Windings in a small stepper motor must not touch the iron. This part insulates the rear half of the stator and carries the board where the wires end. Datum: the stack's rear face, on the axis; z points rearward.

- Stator: 30 mm long, eight poles 3 mm wide. The slots between them run from flats at 12.3 mm to flats at 15.8 mm from the axis, with 1.2 mm mouths. A second insulator enters from the front.
- Coils: 24 turns of 0.3 mm wire a pole, needle-wound, standing 2.1 mm above their seat; varnished later.
- Rear cap: leaves 3.4 mm above the stack within an octagon 16.1 mm to its flats. A bearing boss fills the middle to 11.9 mm radius. A window 14 mm wide opens on the -x side. In the window, and round the boss out to 14.5 mm radius, the room is 5 mm high.
- Lead board: 0.8 mm thick, underside at z = 3, two 1.5 mm holes at x = -17.2, y = ±4.7.
- 130 °C, 500 V test. 1,500 a year.

Eight slot liners, the coil seats and the board's support come out of one mould as a single piece. PA6-GF30 is chosen for the 130 °C.

The liners are 0.9 mm thick with 0.05 mm of play to the iron. They reach 14.85 mm in, so the two insulators stop 0.3 mm apart in the middle. Varnish has to fill that gap, and the 500 V test checks it. A draft of 0.5° releases the liners and helps them enter the slots. Their 1.5 mm mouths leave the stator's mouths open for the needle.

Each pole gets a saddle 0.85 mm thick. The coil then ends at 2.95 mm, just below guards 3 mm high that keep it off the boss and the cap. Above the outer guards, the cap leaves 0.4 mm, and less where the edge of its pocket is rounded.

On the -x side, a shelf 12.2 mm wide passes through the window at the guards' height. Two 1.2 mm pegs locate the board.

The part in CadQuery (millimetres):

```python
"""Rear insulator."""

import math
import cadquery as cq

STACK_L = 30
POLES = 8
POLE_W = 3
SHOE_R = 12.3
YOKE_R = 15.8
LINER_T, LINER_PLAY, GUARD_H, STRAP_T = 0.9, 0.05, 3, 0.85
LINER_L, LINER_DRAFT, LINER_MOUTH = STACK_L / 2 - 0.15, 0.5, 1.5  # the two insulators meet in the middle of the stack
LINER_LEAN = LINER_L * math.tan(math.radians(LINER_DRAFT))
COIL_R = (SHOE_R + YOKE_R) / 2
SHELF_R, SHELF_W, SHELF_T = 18.4, 12.2, 1
BOARD_T = 0.8
PEG_R = 17.2
PEG_SPAN = 9.4
PEG_D = 1.2


def octagon(across):
    """An octagon with a flat at this distance from the axis behind each pole."""
    half = math.pi / POLES
    corner_r = across / math.cos(half)
    return [(corner_r * math.cos((2 * i + 1) * half), corner_r * math.sin((2 * i + 1) * half)) for i in range(POLES)]


def octagon_ring(outer, inner):
    """An octagonal wall between two such octagons."""
    return (
        cq.Workplane("XY")
        .polyline(octagon(outer))
        .close()
        .polyline(octagon(inner))
        .close()
        .extrude(GUARD_H)
    )


def slot_section(inset):
    """The winding slot on +x, between two poles, with its walls moved in by this much."""
    half = math.pi / POLES
    outer, inner, flank = YOKE_R - inset, SHOE_R + inset, POLE_W / 2 + inset
    corners = [(r * math.cos(half) + flank * math.sin(half), r * math.sin(half) - flank * math.cos(half)) for r in (outer, inner)]
    return [(outer / math.cos(half), 0), *corners, (inner / math.cos(half), 0), *[(x, -y) for x, y in corners[::-1]]]


def slot_plug(inset):
    """Fills that slot from the stack's end to the liner's, with the liner's draft."""
    return (
        cq.Workplane("XY")
        .polyline(slot_section(inset))
        .close()
        .workplane(offset=-LINER_L)
        .polyline(slot_section(inset + LINER_LEAN))
        .close()
        .loft(ruled=True)
    )


def liner_room():
    """The inside of one slot's liner, with the mouth through which the winding needle runs."""
    mouth = (
        cq.Workplane("XY")
        .center(SHOE_R + 1, 0)
        .rect(3, LINER_MOUTH)
        .workplane(offset=-LINER_L)
        .rect(3 - 2 * LINER_LEAN, LINER_MOUTH - 2 * LINER_LEAN)
        .loft(ruled=True)
    )
    return mouth.union(slot_plug(LINER_PLAY + LINER_T))


def in_each_slot(body):
    """Copies a body made for the slot on +x into all the slots."""
    shape = body.val()
    return (
        cq.Workplane("XY")
        .polarArray(0, 180 / POLES, 360, POLES)
        .eachpoint(lambda loc: shape.moved(loc))
        .combine()
    )


def insulator_frame():
    """A rim, a guard and a saddle for each pole, and a liner for each slot."""
    rim, guard = YOKE_R - LINER_PLAY, SHOE_R + LINER_PLAY
    mouths = (
        cq.Workplane("XY")
        .polarArray(SHOE_R + 1, 180 / POLES, 360, POLES)
        .rect(3, LINER_MOUTH)
        .extrude(GUARD_H)
    )
    saddles = (
        cq.Workplane("XY")
        .polarArray(COIL_R, 0, 360, POLES)
        .rect(rim - guard, POLE_W + 2 * (LINER_PLAY + LINER_T))
        .extrude(STRAP_T)
    )
    return (
        octagon_ring(guard + LINER_T, guard)
        .cut(mouths)
        .union(octagon_ring(rim, rim - LINER_T))
        .union(saddles)
        .union(in_each_slot(slot_plug(LINER_PLAY)))
        .cut(in_each_slot(liner_room()))
    )


# shelf for the lead board
shelf = cq.Workplane("XY", origin=(-SHELF_R, 0, GUARD_H - SHELF_T)).box(
    SHELF_R - YOKE_R + LINER_T / 2, SHELF_W, SHELF_T, centered=(False, True, False)
)
pegs = (
    cq.Workplane("XY", origin=(-PEG_R, 0, GUARD_H))
    .rarray(1, PEG_SPAN, 1, 2)
    .circle(PEG_D / 2)
    .extrude(BOARD_T + 0.4)
)

result = insulator_frame().union(shelf).union(pegs)
```
